The body of a two-part floor robot needs a neat, closed edge round each wheel. Because the body folds above the axle, each wheel gets two quarter arches, one on each half. This is the front right one, as seen from ahead of the robot; turned round, it must also fit rear left.

Datum: wheel axis and the vehicle's middle plane.

- Tyre: radius 100, outer face 405 out. Keep 8 mm clear all round.
- The skirt, a 3 mm skin about 400 out that leans in 3 degrees, ends 124 ahead of the axis. Its open end must be closed. Up to the axis's height a rubbing strake stands 3 mm further out; it fades out 9 above.
- The deck's flank comes down behind the arch, about 380 out. It ends 82 above the axis, but 108 above it within 70 of the axis, where it is notched for the wheel.
- The frame's rim lies under the arch's foot, 30 below the axis.
- Leave 8 mm to the fold's plane above the axis.
- A foam strip, radii 109 to 118, slides on the back at 377 out.
- Nothing beyond 408 out. No visible screws.
- 600 a year.

What shows is a curved band of 109 mm inner radius, flush with the tyre's face at 405. Behind it the arch is hollow and open at the back, with walls of 3 to 4 mm, so a simple two-part mould can make it in ABS. Only where the band's outer wall runs into the rib is it thicker, about 5 mm, and a sink there is hidden behind the skirt.

A flat web spreads from the band at the back, and a rib about 3 mm thick at 124 ahead follows the skirt's outline and closes its end. Both are glued, so no screws show. A relief in the back takes the deck's flank.

The end at the fold stops 8 mm short and leans 3 degrees, as does the foot, because cavity and core shut on each other there. The rib's outer face leans only 0.6 degrees, to sit close against the skirt.

One weakness: the foam slides on the inner wall's 3 mm edge, not on a full face.

In the deck's notch the relief spares the inner wall, within 68 of the axis and up to 107 above it, so that its edge stands at 377 there as well. A relief that ran straight through would miss the foam by 2 to 3.6 mm over some 60 mm of arc, and let the wheel's dirt in. The spared wall's two ends lean 3 degrees, since cavity and core shut on each other there too. Between them and the deck, slits of 1 to 2 mm are left, so that the arch goes into the notch freely when it is glued.

The model, in FreeCAD:

```python
"""Right arch."""

import math

import FreeCAD as App
import Part
from FreeCAD import Vector

HALF_W = 400
SKIN = 3
RIM_TOP = 70
SHOULDER = 166
SKIRT_TOP = 182
DECK_INSET = 20
SKIRT_END = 124
DECK_GAP = 8
SKIRT_DRAFT = 3
ARCH_R = 109
ARCH_OUT = 134
ARCH_X = 405
SHUT_OFF = 3  # the lean of a moulding's open ends, where cavity and core shut on each other
WHEEL_D = 200
AXLE_Z = WHEEL_D / 2


def profile(points):
    """A flat face through corners (u, v)."""
    return Part.Face(Part.makePolygon([Vector(*p) for p in [*points, points[0]]]))


def prism(points, reach, upright=False):
    """A profile extruded along z or, upright, drawn in x and z and extruded along -y."""
    solid = profile(points).extrude(Vector(0, 0, reach[1] - reach[0]))
    solid.translate(Vector(0, 0, reach[0]))
    if upright:
        solid.rotate(Vector(0, 0, 0), Vector(1, 0, 0), 90)
    return solid


def revolved(face):
    """A profile turned fully round the axle."""
    return face.revolve(Vector(0, 0, 0), Vector(1, 0, 0), 360)


def shifted(line, by):
    """An open line of corners, moved square to itself toward its left."""
    ways = [(Vector(*b) - Vector(*a)).normalize() for a, b in zip(line, line[1:])]
    normals = [Vector(-w.y, w.x, 0) for w in (ways[0], *ways, ways[-1])]
    moves = [(a + b) * (by / (1 + a.dot(b))) for a, b in zip(normals, normals[1:])]
    return [(p[0] + m.x, p[1] + m.y) for p, m in zip(line, moves)]


def lean(z):
    """The inset of the skirt's wall at a height."""
    return (z - RIM_TOP) * math.tan(math.radians(SKIRT_DRAFT))


ARCH_BACK = HALF_W - DECK_INSET - SKIN
ARCH_SECTION = [(ARCH_BACK, ARCH_R - 0.5), (ARCH_X, ARCH_R), (ARCH_X, ARCH_R + 6), (ARCH_BACK + 9, ARCH_OUT - 4.2), (ARCH_BACK, ARCH_OUT - 4)]


def arch_ring(t):
    """The arch's moulding round the axle, t inside its outer face."""
    return revolved(profile([(x - t / 10, r) for x, r in shifted(ARCH_SECTION, t)]))


def arch_relief():
    """The room that the deck's flank takes behind the arch. In the deck's notch it spares the inner wall, on which the foam slides."""
    x, z, flare = HALF_W - DECK_INSET + 0.6, SKIRT_TOP - AXLE_Z, 9 * math.tan(math.radians(SHUT_OFF))
    ahead, up = 68, 107  # the spared wall's ends, just inside the notch; they lean by SHUT_OFF
    relief = prism([(x, z), (x, z + 3.4), (x - 0.6, z + 4), (x - 2.6, ARCH_OUT + 1), (x - 9, ARCH_OUT + 1 + flare), (x - 9, z - flare)], (-50, 200), upright=True)
    spared = prism([(x - 9, 60), (x - 9, flare - ahead), (x + 9, -flare - ahead), (x + 9, 60)], (z - 9, up + 9)).common(
        prism([(x - 9, z - 9), (x + 9, z - 9), (x + 9, up + flare), (x - 9, up - flare)], (-60, ahead + 9), upright=True))
    return relief.cut(spared)


def arch_form():
    """Half of a wheel arch as a solid: the ring, the web beside it, and a rib that closes the skirt's end."""
    foot, top, out = RIM_TOP - AXLE_Z + 0.5, SKIRT_TOP - AXLE_Z, ARCH_X + 2
    shut, butt = ((out - ARCH_BACK) * math.tan(math.radians(angle)) for angle in (SHUT_OFF, 0.6))
    web = Part.makeBox(4, SKIRT_END, top - foot, Vector(ARCH_BACK, -SKIRT_END, foot))
    rib = [(ARCH_BACK, foot), (HALF_W + 2, foot), (HALF_W + 1, 0), (HALF_W - lean(112), 12), (HALF_W - lean(SHOULDER), SHOULDER - AXLE_Z), (ARCH_BACK + 3, top), (ARCH_BACK, top)]
    rib = prism(rib, (SKIRT_END - 4, SKIRT_END), upright=True).common(
        prism([(ARCH_BACK, -SKIRT_END), (ARCH_X, -SKIRT_END), (ARCH_X, 3 - SKIRT_END), (ARCH_BACK, 3.4 - SKIRT_END)], (foot, top)))
    form = arch_ring(0).fuse(web).fuse(rib).removeSplitter()
    form = form.cut(revolved(profile([(ARCH_BACK, 0), (ARCH_X, 0), *ARCH_SECTION[1::-1]])))
    form = form.common(prism([(ARCH_BACK, -SKIRT_END), (out, butt - SKIRT_END), (out, -DECK_GAP - shut), (ARCH_BACK, -DECK_GAP)], (-ARCH_OUT, ARCH_OUT)))
    form = form.common(prism([(ARCH_BACK, foot), (out, foot + shut), (out, ARCH_OUT), (ARCH_BACK, ARCH_OUT)], (0, ARCH_OUT), upright=True))
    return form.cut(arch_relief()).removeSplitter()


def make_right_arch():
    """Front right as seen from ahead, and rear left when turned round. The nose points to -y."""
    hollow = arch_ring(SKIN).common(
        prism([(ARCH_BACK - 1, SKIN - SKIRT_END), (ARCH_X, SKIN + 0.4 - SKIRT_END), (ARCH_X, 0), (ARCH_BACK - 1, 0)], (-ARCH_OUT, ARCH_OUT)))
    return arch_form().cut(hollow).removeSplitter()


result = make_right_arch()
Part.show(result)
```
